Upper front wall of a sensor head on a mine robot's mast. It carries the camera.
- Datum: the head's inner floor, on its centre line.
- Camera: M64 barrel with a 78 mm bezel in front and a 74 mm ring nut behind, 0.92 kg, 96 mm deep. Its axis is level, 137 mm up.
- The head's steel side walls are 226 mm apart inside. Their front edges stand 14 mm behind the front plane.
- Below, a chin panel and its ledge end 89 mm up.
- Above, a removable cap covers a rim that is 191 mm up in the middle and falls to 175 mm at the sides.
- Track vibration, cooling spray, heat from fires.
- 60 a year.

The camera needs a flat seat, while the side walls begin 14 mm further back. A middle panel with two raked cheeks joins them. I cut it from 2 mm S235 and fold it twice, by 17 degrees each time, on a 2 mm inner radius.

The flat is 136 mm wide and 102 mm high. It takes the 78 mm bezel with 9 mm left below it and 15 mm above, and the ring nut behind also lies clear of the bends. The 64.5 mm hole gives the barrel a quarter of a millimetre all round.

The cheeks' top edges fall from 191 to 175 mm with the cap's rim. The folds also stiffen the thin sheet against the camera's overhang. The panel is welded to the side walls and the chin, and tumbled first to break its edges.

The model, in CadQuery:

```python
"""Head face. z = 0 is the head's inner floor and x = 0 its centre line. The front is toward -y, and y = 0 lies 60 mm ahead of the middle panel's inner face."""

import math
import cadquery as cq

SKIN = 2
SKIN_R = 2
HEAD_HALF = 113
HEAD_H = 191
HEAD_EAVE = 175
FACE_HALF = 68
FACE_Y = 60
CHEEK_Y = 74
LEDGE = (76, 89)
EYE_Z = 137
CAMERA_D = 64

rake = math.atan2(CHEEK_Y - FACE_Y, HEAD_HALF - FACE_HALF)
cheek_width = math.hypot(HEAD_HALF - FACE_HALF, CHEEK_Y - FACE_Y)
setback = SKIN_R * math.tan(rake / 2)  # from the crease to where the bend starts
flat_half = FACE_HALF - setback
bend_top = HEAD_H - (HEAD_H - HEAD_EAVE) * setback / cheek_width


def on_bend(radius, angle):
    """A point of the bend's section, at an angle from the middle panel's normal."""
    return flat_half + radius * math.sin(angle), FACE_Y + SKIN_R - radius * math.cos(angle)


# Middle panel with the camera hole
middle = (
    cq.Workplane("XZ", origin=(0, FACE_Y, 0))
    .moveTo(0, (LEDGE[1] + HEAD_H) / 2)
    .rect(2 * flat_half, HEAD_H - LEDGE[1])
    .moveTo(0, EYE_Z)
    .circle((CAMERA_D + 0.5) / 2)
    .extrude(SKIN)
)

# The head's raked cheek
cheek = (
    cq.Workplane(
        cq.Plane(
            origin=(FACE_HALF, FACE_Y, 0),
            xDir=(math.cos(rake), math.sin(rake), 0),
            normal=(math.sin(rake), -math.cos(rake), 0),
        )
    )
    .polyline([
        (setback, LEDGE[1]),
        (cheek_width, LEDGE[1]),
        (cheek_width, HEAD_EAVE),
        (setback, bend_top),
    ])
    .close()
    .extrude(SKIN)
)

# Bend between the middle panel and the cheek
bend = (
    cq.Workplane("XY", origin=(0, 0, LEDGE[1]))
    .moveTo(*on_bend(SKIN_R, 0))
    .lineTo(*on_bend(SKIN_R + SKIN, 0))
    .threePointArc(on_bend(SKIN_R + SKIN, rake / 2), on_bend(SKIN_R + SKIN, rake))
    .lineTo(*on_bend(SKIN_R, rake))
    .threePointArc(on_bend(SKIN_R, rake / 2), on_bend(SKIN_R, 0))
    .close()
    .extrude(bend_top - LEDGE[1])
)

side = cheek.union(bend)
result = middle.union(side).union(side.mirror("YZ"))
```
